The cockpit of our ride hangs from a lifting carriage behind the seat. This member, one each side at x ±180, y 160 (y runs rearward), links seat, carriage and roof.

It stands on a 40 mm wide seat rail whose top is at z 1,080. The carriage, a 10 mm steel plate, has its front face at y 180 from z 1,120 to 1,500. An armrest's 30 mm square stub meets the outer side at z 1,218. At z 2,100 a 40 mm square cross tube meets its inner side, and a like tube runs forward to the canopy hinge. The seat's back shell lies on its front face at y 140, with M6 screws at z 1,560 and 1,900. There's no access behind those screws.

A person on the footrest gives 860 N·m forward, shared by the pair. 100 a year, indoors.

Bending is worst in the short length between seat rail and carriage: 430 N·m for each member. A 40 × 40 × 2.5 mm hollow section has a modulus of about 4.1 cm³, so the stress is 105 MPa, under half of S235's yield. Its flat sides also suit all the neighbours: rail below, carriage behind, tubes at the top, shell in front.

The tube is sawn square to 1,040 mm, from the rail's top at z 1,080 to z 2,120, level with the top of the roof tubes. No end needs shaping.

The back shell's screws need thread in a wall that can't be reached from behind. So the front wall has two 9 mm holes for M6 blind rivet nuts, 480 and 820 mm from the foot. Both lie above the carriage, away from the worst bending.

The model, in CadQuery:

```python
"""Upright. The origin is the middle of its foot, which stands at x ±180, y 160, z 1,080 in the ride; the axes run the same way."""

import cadquery as cq

TUB_Y = 140
TUB_SCREWS = [(180, TUB_Y, 1560), (180, TUB_Y, 1900)]


def tube(section, length, holes=()):
    """Hollow section (width, height, wall) along z. holes: (diameter, z, outward direction), each through one wall."""
    w, h, wall = section
    bore = (
        cq.Workplane("XY")
        .rect(w - 2 * wall, h - 2 * wall)
        .extrude(length)
        .edges("|Z")
        .fillet(wall)
    )
    piece = (
        cq.Workplane("XY")
        .rect(w, h)
        .extrude(length)
        .edges("|Z")
        .fillet(2 * wall)
        .cut(bore)
    )
    for diameter, z, (u, v) in holes:
        plane = cq.Plane(origin=(u * w / 2, v * h / 2, z), xDir=(0, 0, 1), normal=(u, v, 0))
        piece = piece.cut(cq.Workplane(plane).circle(diameter / 2).extrude(1.5 * wall, both=True))
    return piece


FRAME = (40, 40, 2.5)
FRAME_Z = 1060
FRAME_TOP = 2100
HALF = FRAME[0] / 2
RIVET_NUT = {5: 7, 6: 9}

start = FRAME_Z + HALF

result = tube(FRAME, FRAME_TOP + HALF - start, [(RIVET_NUT[6], p[2] - start, (0, -1)) for p in TUB_SCREWS])
```
